A 150 kg drone lands without wheels, and this part is what slides on the runway. It hangs under two feet, each 80 mm long and 56 mm wide, whose middles lie 500 mm apart along the direction of travel. Each foot has two M5 bolts on the centre line, 52 mm apart. The runway is hard and flat, touchdown is at about 30 km/h, and a landing of 2 g puts 2.9 kN on the part. It must ride over joints in the paving forward and also when the aircraft is pushed back. Before each landing it may have spent 30 days at -70 C. It wears, so it has to be replaceable from below. Two a year, plus spares.

The part must slide, wear slowly and come off easily. Acetal slides well on hard ground and comes as sheet, so I cut a strip by laser, bend its tips hot, then drill it, mill two slots and countersink them all.

The flat is 760 mm long and 70 mm wide. It reaches past both feet and is wider than they are. On a flat runway the load passes straight up under the feet: 2,900 / (2 x 80 x 56) = 0.3 MPa. Between them the 6 mm sheet is no beam, so it isn't meant for rough ground.

Both tips curve up by 25 degrees on a radius of 150 mm, so it rides over edges in either direction. Overall it is about 964 mm long.

Four M5 countersunk screws hold it from below. Their heads lie 1.5 mm deep, because with flush heads the runway would soon grind away the sockets that the key needs. That leaves about 1.6 mm of sheet above the cones, and the strip can lose 1 mm before it is changed. In the cold it wants to shrink about 5 mm between the feet, far more than round 5.5 mm holes allow. Held fast, at a stiffness of 3,000 MPa or more, it would pull the feet together with 5 / 500 x 3,000 x 70 x 6 = 12,600 N, over four times the landing load. So the two holes at the rear foot are slots 5.5 mm wide and 18 mm long, countersunk along their whole length, with their screws only nipped up in lock nuts. They give (18 - 5.5) / 2 = 6.25 mm each way. The front foot holds the strip and the rear end slides; that still needs a cold test.

The model, in build123d:

```python
"""Ski. The main skid, underside on z = 0"""

import math
from build123d import *

SIDES = (1, -1)  # ahead of a foot's middle, behind it
SKI, SKI_X, SKI_TIP, SKI_LEG_X, SKI_BOLT_X = (760, 70, 6), -400, (150, 25, 40), (-150, -650), 26  # tip: radius, angle, straight
CLEARANCE = {3: 3.4, 4: 4.5, 5: 5.5, 6: 6.6, 8: 9, 12: 13}
SKI_SINK, SKI_SLOT = 11.2 / 2 + 1.5, 18  # radius of a countersink's mouth, with the head 1.5 deep for wear; length of the rear foot's slots, in which the strip shrinks


def frame(origin, z=(0, 0, 1), x=None):
    return Plane(origin, x_dir=x, z_dir=z).location


def polar(radius, angle):
    return radius * math.cos(math.radians(angle)), radius * math.sin(math.radians(angle))


def left_of(d):
    return Vector(-d.Y, d.X)


def turning(corners, k):
    """The ways into and out of corner k, and the angle between them; to the right is positive."""
    a, b = (corners[k] - corners[k - 1]).normalized(), (corners[k + 1] - corners[k]).normalized()
    return a, b, math.atan2(b.cross(a).Z, a.dot(b))


def contour(corners, radii, start, end, out=0):
    """A clockwise run of straights and arcs, moved outward by out: its first point, three for each arc, its last point."""
    def between(s):
        k = min(int(s), len(corners) - 2)
        side = corners[k + 1] - corners[k]
        return corners[k] + side * (s - k) + left_of(side.normalized()) * out

    points = [between(start)]
    for k in range(int(start) + 1, math.ceil(end)):
        a, b, angle = turning(corners, k)
        radius = math.copysign(radii[k], angle)
        centre = corners[k] - a * (radius * math.tan(angle / 2)) - left_of(a) * radius
        points += [centre + left_of(d) * (radius + out) for d in (a, (a + b).normalized(), b)]
    return [*points, between(end)]


def outline(*runs):
    """The face inside several contours, joined by straight lines."""
    edges, last = [], runs[-1][-1]
    for run in runs:
        if (run[0] - last).length > 1e-6:
            edges.append(Edge.make_line(last, run[0]))
        for k in range(0, len(run) - 1, 3):
            edges.append(Edge.make_line(run[k], run[k + 1]))
            if k + 3 < len(run):
                edges.append(Edge.make_three_point_arc(*run[k + 1:k + 4]))
        last = run[-1]
    return Face(Wire(edges))


SKI_HOLES = [x - SKI_X + side * SKI_BOLT_X for x in SKI_LEG_X for side in SIDES]


def ski_run(height):
    """Along the ski, so far above its underside."""
    (length, _, thickness), (radius, angle, straight) = SKI, SKI_TIP
    corner = length / 2 + (radius + thickness) * math.tan(math.radians(angle / 2))
    rise = Vector(*polar(corner - length / 2 + straight, angle))
    corners = [Vector(corner, 0) + rise, Vector(corner, 0), Vector(-corner, 0), Vector(-corner - rise.X, rise.Y)]
    return contour(corners, [0, radius + thickness, radius + thickness, 0], 0, 3, -height)


with BuildPart() as part:
    extrude(Plane.XZ * outline(ski_run(0), ski_run(SKI[2])[::-1]), amount=SKI[1] / 2, both=True)
    with BuildSketch():
        with Locations(*[(x, 0) for x in SKI_HOLES if x < 0]):
            SlotOverall(SKI_SLOT, CLEARANCE[5])
    extrude(amount=2 * SKI[2], both=True, mode=Mode.SUBTRACT)
    slots = part.faces().sort_by(Axis.Z)[0].inner_wires()  # their mouths in the underside
    chamfer([edge for slot in slots for edge in slot.edges()], SKI_SINK - CLEARANCE[5] / 2)
    with Locations(*[frame((x, 0, 0), (0, 0, -1)) for x in SKI_HOLES if x > 0]):
        CounterSinkHole(CLEARANCE[5] / 2, SKI_SINK, counter_sink_angle=90)

result = part.part
```
